Oil for the rod side of a loader's tilt cylinder passes through this short upright pipe, from a hose fitting down into the barrel. Taking the barrel's axis as datum, the pipe stands on the flat floor of a 16 mm seat at 45.5 mm, and its top end meets the floor of the fitting's socket at 103 mm. The socket is 16 mm in diameter and 6 mm deep. Both joints must be permanent and hold 200 bar. The passage has to be at least 10 mm wide, and the hose tugs on the fitting above. It works outdoors; 500 are made a year.

A sawn length of stock seamless hydraulic tube does all of this. I take 5/8 in tube, 15.875 mm outside, in S355-class steel, which both welds and brazes. In the 16 mm socket it leaves a gap of about 0.06 mm all round, which draws in the brazing metal.

A 2 mm wall leaves an 11.9 mm passage. Hoop stress at 200 bar is 20 × (7.94² + 5.94²)/(7.94² − 5.94²) = 71 MPa, which leaves strength for the hose's tugging. The length is 103 − 45.5 = 57.5 mm. Both ends are cut square, so the tube stands true on the seat's floor, and are deburred so that no chips reach the oil.

The part in OpenSCAD (millimetres):

```openscad
// Port stem. z = 0 is its lower end, on the seat's floor, 45.5 mm above the barrel's axis.

$fn = 96;

TUBE = 15.875;
TUBE_WALL = 2;
HOSE_Z = 110;
PORT_SEAT = 45.5;
CUBE = 26;
SOCKET_DEPTH = 6;
SOCKET_Z = HOSE_Z - CUBE / 2 + SOCKET_DEPTH;

module stem() {
    linear_extrude(SOCKET_Z - PORT_SEAT)
        difference() {
            circle(d = TUBE);
            circle(r = TUBE / 2 - TUBE_WALL);
        }
}

stem();
```
